We need the middle body of an RC steering servo. Motor below, gears on top. Datum: centre of the base.

- Cover at z 5 and gear housing at z 22, both 39 x 20. Four 2 mm screws pass at (±16.8, ±7.3). A 0.6 mm cord seals the upper seam; another, in a groove in the cover, seals the lower one.
- Motor: 17 mm, x -9.03, face at z 19.8, M1.6 holes at y ±5.5; a 4.55 mm nose, up to z 22, centres it. Its 3.84 mm pinion ends at z 24 and drives a 14.2 mm wheel centred at x -0.6, z 22.5 to 23.6.
- Above the pinion, a 1.98 mm pin starts at z 25.3 and takes 55 N; a bush in the gear housing's roof holds its top end. Its gear is hollow, 7 mm wide, up to z 28.3; the foot of its pinion reaches down to z 28.2.
- Bush 3.6 x 1.7 at x -0.6, foot at z 20.6.
- Bearing 9 x 3 at x 9.6, top at z 22.2, 115 N.
- Position sensor below it: face at z 18.3, pilot 6.5 mm, ears up to z 16.1 with screws at y ±6.9. Board top: z 8.3.
- Lead opening at +x: 5.8 x 3.2 on the lower seam.

Splashes; 30,000 a year.

The body has to carry bearings and pins from a deck while staying open above and below. I mould it in PA6-GF30, which is stiff enough for press seats, with walls of about 1.25 mm and 0.5° of draft.

The upper pin stands where the motor pinion is, so it cannot start in the deck. A hood, 6.4 mm outside and 4.6 mm inside, covers the pinion. It is cut away from 1 mm beyond the axis, so that the wheel can reach the teeth. A narrower boss on top, about 4.4 mm wide, fits inside the hollow gear and grips the pin in a 1.96 mm hole, 2.8 mm deep.

The bush and bearing seats are 0.04 mm under size, with 0.3 mm lead-ins. Lips 0.8 mm above the deck locate the gear housing. The upper seam has a groove 0.45 mm deep, which squeezes the cord by a quarter. A thin wall cups the motor and separates it from the rest of the bay.

CAD program (build123d, mm):

```python
"""Middle case."""

import math
from functools import cache
from build123d import *

CASE_L, CASE_W, CORNER_R = 39, 20, 1.2
Z_SEAM, Z_JOINT = 5, 22  # the lower and the upper seam
SEAM_BREAK = 0.12
DRAFT, DEEP_DRAFT = 1, 0.5
X_OUT = 9.6
Z_DECK = 22.2  # the floor of the gear chamber
MOUTH = 0.3  # the lead-in of seats, bores and pins
STAGE_1 = (0.3, 10, 46, 0.4, 0.015, 0.055)
STAGE_4 = (0.4, 11, 40, 0.35, 0.01, 0.01)
CENTRES_OPEN = 0.03
X_CENTRE = X_OUT - STAGE_4[0] * (STAGE_4[1] + STAGE_4[2]) / 2
X_MOTOR = X_CENTRE - STAGE_1[0] * (STAGE_1[1] + STAGE_1[2]) / 2 - CENTRES_OPEN
FLOAT = 0.1  # end play at each end of a stack of gears
HOOD_PIN_HOLE = 1.96
Z_CENTRE_PIN = 20.6
Z_SHORT_PIN = 25.3
BUSH_D = 3.6
BUSH_PRESS = 0.04
Z_SECOND = 28.2
LOWER_BEARING = (5, 9, 3)  # MR95ZZ: 115 N at stall, of a static rating of 170
Z_LOWER_BEARING, SEAT_PRESS = Z_DECK - LOWER_BEARING[2], 0.04  # a shoulder on the output shaft also keeps the bearing down in its seat
WALL = 1.25
DECK_T = 1.5
RIB = 0.8
INSIDE_R = 0.3
ROOM_L, ROOM_W = CASE_L - 2 * WALL, CASE_W - 2 * WALL
SCREW_X, SCREW_Y, POST_R = 16.8, 7.3, 2
SCREW_CLEAR = 2.15
SEAL_L = 37.2
SEAL_W = 18.2
SEAL_R = 1.8
GROOVE_W = 0.75
GROOVE_DEPTH = 0.45
LIP_H = 0.8
TOP_LIP_PLAY = 0.02
HOOD_BORE, HOOD_D, HOOD_OPEN_X, Z_HOOD_CEILING = 4.6, 6.4, 1, 24.4
REST_X = (0, 7, 13.8)  # x of the ribs on the cover; the board's ledges are set from the last two
MOTOR_D = 17
Z_MOTOR = 19.8
MOTOR_SCREW_Y = 5.5
POT_W = 10
Z_POT = 18.3
POT_PILOT_D = 6.5
POT_EAR_Y = 6.9
Z_POT_EAR = 15.3
POT_EAR_T = 0.8
POT_PILOT_HOLE = 1.4
Z_BOARD = 7.3
BOARD_T = 1
GROMMET_W = 5.8
GROMMET_H = 3.2
UP = (Align.CENTER, Align.CENTER, Align.MIN)
CORNERS = [(sx * SCREW_X, sy * SCREW_Y) for sx in (-1, 1) for sy in (-1, 1)]


def level(z):
    return Plane.XY.offset(z)


def lean(height, angle=DRAFT):
    return height * math.tan(math.radians(angle))


def post(d, z0, z1, at=((0, 0),)):
    """Upright cylinders from z0 to z1."""
    return [Pos(x, y, z0) * Solid.make_cylinder(d / 2, z1 - z0) for x, y in at]


def drafted(sketch, z0, z1, angle):
    """A sketch drawn from z0 to z1, narrowing by the draft angle on its way."""
    way = Vector(0, 0, z1 - z0)
    prisms = [Solid.extrude(Pos(0, 0, z0) * face, way) for face in sketch.faces()]
    return [p.draft([f for f in p.faces() if abs(f.normal_at().Z) < 0.5], Plane((0, 0, z0), z_dir=way), angle) for p in prisms]


def turned(profile):
    """A solid of revolution about z from (radius, z) corners."""
    return Solid.revolve(Face(Wire.make_polygon([(r, 0, z) for r, z in profile])), 360, Axis.Z)


def seats(d, z_mouth, z_floor, at=((0, 0),), lead=MOUTH):
    """Upright holes with a lead-in at their mouth."""
    r, z_throat = d / 2, z_mouth + math.copysign(lead, z_floor - z_mouth)
    return [Pos(x, y) * turned([(0, z_mouth), (r + lead, z_mouth), (r, z_throat), (r, z_floor), (0, z_floor)]) for x, y in at]


def room_outline(inset=0):
    """The inside of the case in plan, between the four screw posts."""
    with BuildSketch() as room:
        Rectangle(ROOM_L - 2 * inset, ROOM_W - 2 * inset)
        with GridLocations(2 * (SCREW_X + POST_R), 2 * (SCREW_Y + POST_R), 2, 2):
            RectangleRounded(4 * POST_R + 2 * inset, 4 * POST_R + 2 * inset, POST_R + inset, mode=Mode.SUBTRACT)
        fillet([v for v in room.vertices() if abs(v.X) > SCREW_X + 1 or abs(v.Y) > SCREW_Y + 1], 0.5)
    return room.sketch


def seal_groove():
    with BuildSketch() as groove:
        RectangleRounded(SEAL_L + GROOVE_W, SEAL_W + GROOVE_W, SEAL_R + GROOVE_W / 2)
        RectangleRounded(SEAL_L - GROOVE_W, SEAL_W - GROOVE_W, SEAL_R - GROOVE_W / 2, mode=Mode.SUBTRACT)
    return groove.sketch


def screw_ways(z_mouth):
    """One end of each screw hole in the middle case, narrowing from a seam to the deck's underside."""
    z_waist, r = Z_DECK - DECK_T, SCREW_CLEAR / 2
    return [Pos(x, y) * turned([(0, z_mouth), (r + lean(abs(z_mouth - z_waist), DEEP_DRAFT), z_mouth), (r, z_waist), (0, z_waist)]) for x, y in CORNERS]


@cache
def middle_room():
    """The motor pocket, the board bay and the pinion's chamber, open downward."""
    z_ledge, z_under, half = Z_BOARD + BOARD_T, Z_DECK - DECK_T, ROOM_W / 2
    with BuildPart() as room:
        add(drafted(room_outline(), Z_SEAM, z_under, DEEP_DRAFT))
        fillet(room.edges().group_by(Axis.Z)[-1], INSIDE_R)
        with BuildSketch(mode=Mode.PRIVATE) as partition:  # the wall that cups the motor
            with Locations((X_MOTOR, 0)):
                Circle(MOTOR_D / 2 + 0.08 + RIB + 0.3)
                Rectangle(2 * 5.6, CASE_W)
                Circle(MOTOR_D / 2 + 0.08, mode=Mode.SUBTRACT)
            with Locations((X_MOTOR + 3.4, 0)):
                Rectangle(CASE_W, CASE_W, align=(Align.MIN, Align.CENTER), mode=Mode.INTERSECT)
        add(drafted(partition.sketch, z_under, z_ledge, 0.6), mode=Mode.SUBTRACT)
        with BuildSketch(level(z_under)):  # ledges for the board
            with Locations([(REST_X[1] - 2, s * half) for s in (-1, 1)], [(REST_X[2] - 0.6, s * half) for s in (-1, 1)]):
                Rectangle(RIB + 0.25, 2.2)
        extrude(amount=z_ledge - z_under, taper=DEEP_DRAFT, mode=Mode.SUBTRACT)
        with BuildSketch(level(Z_MOTOR)):  # the motor's face bears on a T
            with Locations((X_MOTOR, 0)):
                Circle(HOOD_D / 2)
                SlotCenterToCenter(2 * MOTOR_SCREW_Y, 3.6, rotation=90)
            with Locations((X_CENTRE, 0)):
                Circle(BUSH_D / 2 + 1)
            with Locations(((X_MOTOR + X_CENTRE) / 2, 0)):
                Rectangle(X_CENTRE - X_MOTOR, RIB)
        extrude(amount=DECK_T + 1, mode=Mode.SUBTRACT)
        add(post(LOWER_BEARING[1] + 2, Z_POT, Z_DECK, [(X_OUT, 0)]), mode=Mode.SUBTRACT)
        for z, inner in ((Z_POT, 4), (Z_POT_EAR + POT_EAR_T, POT_W / 2 + 0.2)):  # bosses for the potentiometer's screws
            with BuildSketch(level(z_under)):
                with Locations([(X_OUT, s * (inner + 2.4)) for s in (-1, 1)]):
                    RectangleRounded(3.4, 4.8, 1)
            extrude(amount=z - z_under, taper=DEEP_DRAFT, mode=Mode.SUBTRACT)
        add(seats(POT_PILOT_HOLE, Z_POT_EAR + POT_EAR_T, Z_DECK - 0.85, [(X_OUT, s * POT_EAR_Y) for s in (-1, 1)]))
        add(seats(POT_PILOT_D + 0.1, Z_POT, Z_LOWER_BEARING, [(X_OUT, 0)]))
        add(seats(HOOD_BORE, Z_MOTOR, Z_HOOD_CEILING, [(X_MOTOR, 0)]))
        add(post(1.8, Z_MOTOR, Z_DECK, [(X_MOTOR, s * MOTOR_SCREW_Y) for s in (-1, 1)]))
        add(screw_ways(Z_SEAM))
    return room.part


def lead_notch():
    return Pos(CASE_L / 2 - WALL / 2, 0, Z_SEAM) * Box(2 * WALL, GROMMET_W, GROMMET_H, align=UP, mode=Mode.PRIVATE)


z_hood = Z_SECOND - FLOAT
with BuildPart() as case:
    with BuildSketch(level(Z_SEAM)):
        RectangleRounded(CASE_L, CASE_W, CORNER_R)
    extrude(amount=Z_JOINT - Z_SEAM, taper=DEEP_DRAFT)
    chamfer(case.edges().group_by(Axis.Z)[0], SEAM_BREAK)
    extrude(level(Z_JOINT) * seal_groove(), -GROOVE_DEPTH, mode=Mode.SUBTRACT)
    extrude(level(Z_JOINT) * room_outline(TOP_LIP_PLAY), Z_DECK - Z_JOINT)
    with BuildSketch(level(Z_DECK)):  # lips locate the top case
        with GridLocations(0, ROOM_W - 2 * TOP_LIP_PLAY - RIB, 1, 2):
            Rectangle(2 * (SCREW_X - POST_R) - 1.4, RIB)
        with GridLocations(ROOM_L - 2 * TOP_LIP_PLAY - RIB, 0, 2, 1):
            Rectangle(RIB, 2 * (SCREW_Y - POST_R) - 1.4)
    extrude(amount=LIP_H)
    chamfer(case.edges().group_by(Axis.Z)[-1], MOUTH)
    with BuildSketch(level(Z_DECK)):  # the hood over the motor pinion carries the short pin
        with Locations((X_MOTOR, 0)):
            Circle(HOOD_D / 2)
        with Locations((X_MOTOR + HOOD_OPEN_X, 0)):
            Rectangle(HOOD_D, HOOD_D, align=(Align.MIN, Align.CENTER), mode=Mode.SUBTRACT)
    extrude(amount=Z_SHORT_PIN + FLOAT - Z_DECK)
    with Locations((X_MOTOR, 0, Z_HOOD_CEILING)):
        Cone(HOOD_BORE / 2 - 0.1, HOOD_BORE / 2 - 0.2, z_hood - Z_HOOD_CEILING, align=UP)
    add(seats(HOOD_PIN_HOLE, z_hood, Z_SHORT_PIN, [(X_MOTOR, 0)]), mode=Mode.SUBTRACT)
    add(seats(BUSH_D - BUSH_PRESS, Z_DECK, Z_CENTRE_PIN, [(X_CENTRE, 0)]), mode=Mode.SUBTRACT)
    add(seats(LOWER_BEARING[1] - SEAT_PRESS, Z_DECK, Z_LOWER_BEARING, [(X_OUT, 0)]), mode=Mode.SUBTRACT)
    add(middle_room(), mode=Mode.SUBTRACT)
    add([lead_notch(), *screw_ways(Z_JOINT)], mode=Mode.SUBTRACT)

result = case.part
```
